The cap clamps a carbon propeller onto the motor of a survey drone.

Requirements, measured from the rotor's axis and the top of the propeller's hub:
- Hub: 27 mm across, flat on top.
- A shaft stub of 3.96 mm stands 1.5 mm above the hub and centres the cap.
- Two M3 cap screws, 12 mm apart, go through cap and hub into the motor.
- The rotor lifts with 32 N and takes 0.86 N m at 3,700 rpm.
- The screw heads must not dig into the carbon.
- It must be balanced, light and fit for outdoor use.
- Yearly need: 100.

Each screw sees at most 0.86 / 0.012 = 72 N sideways from the torque, and 16 N of lift. Strength is easy; what matters is an even pressure on the carbon. A rigid disc of 6061-T6, 23 mm across and 2.5 mm thick, spreads the two heads over most of the hub and stays inside its edge.

The 4 mm bore fits the shaft's stub closely, so the cap runs true. The screw holes are 3.4 mm and leave the centring to the stub.

Two curved windows, 4 mm wide, take out about 0.6 g of some 2.8 g. They lie opposite each other, across the line of the screws, so the balance is kept and the metal under the heads stays whole. A rim of 2.5 mm remains outside them.

Because of the windows I mill the cap instead of turning it: profile, holes and a 0.4 mm chamfer come from one side, and the back is then faced. Black anodising finishes it.

The part in CadQuery (millimetres):

```python
"""Propeller cap."""

import math

import cadquery as cq

PILOT_D = 4
PROP_SCREW_PITCH = 12
CAP_D, CAP_T, CAP_WINDOW_R, CAP_WINDOW_W, CAP_WINDOW_ARC, CAP_EDGE = 23, 2.5, 7, 4, 64, 0.4
PROP_SCREWS = [(x, 0) for x in (-PROP_SCREW_PITCH / 2, PROP_SCREW_PITCH / 2)]
M3_CLEAR = 3.4


def polar(radius, angle):
    return (radius * math.cos(math.radians(angle)), radius * math.sin(math.radians(angle)))


def window(middle):
    """An arc slot with round ends, centred on the angle middle."""
    start, end = middle - CAP_WINDOW_ARC / 2, middle + CAP_WINDOW_ARC / 2
    inner, outer = CAP_WINDOW_R - CAP_WINDOW_W / 2, CAP_WINDOW_R + CAP_WINDOW_W / 2
    start_tip = cq.Vector(*polar(CAP_WINDOW_R, start)) + cq.Vector(*polar(CAP_WINDOW_W / 2, start - 90))
    end_tip = cq.Vector(*polar(CAP_WINDOW_R, end)) + cq.Vector(*polar(CAP_WINDOW_W / 2, end + 90))
    return (
        cq.Workplane("XY")
        .moveTo(*polar(inner, start))
        .threePointArc(polar(inner, middle), polar(inner, end))
        .threePointArc((end_tip.x, end_tip.y), polar(outer, end))
        .threePointArc(polar(outer, middle), polar(outer, start))
        .threePointArc((start_tip.x, start_tip.y), polar(inner, start))
        .close()
        .extrude(CAP_T)
    )


cap = cq.Workplane("XY").circle(CAP_D / 2).extrude(CAP_T)
for middle in (90, 270):
    cap = cap.cut(window(middle))

cap = cap.faces(">Z").edges().chamfer(CAP_EDGE)
cap = cap.faces(">Z").workplane(origin=(0, 0, CAP_T)).hole(PILOT_D)
cap = cap.faces(">Z").workplane(origin=(0, 0, CAP_T)).pushPoints(PROP_SCREWS).hole(M3_CLEAR)

result = cap
```
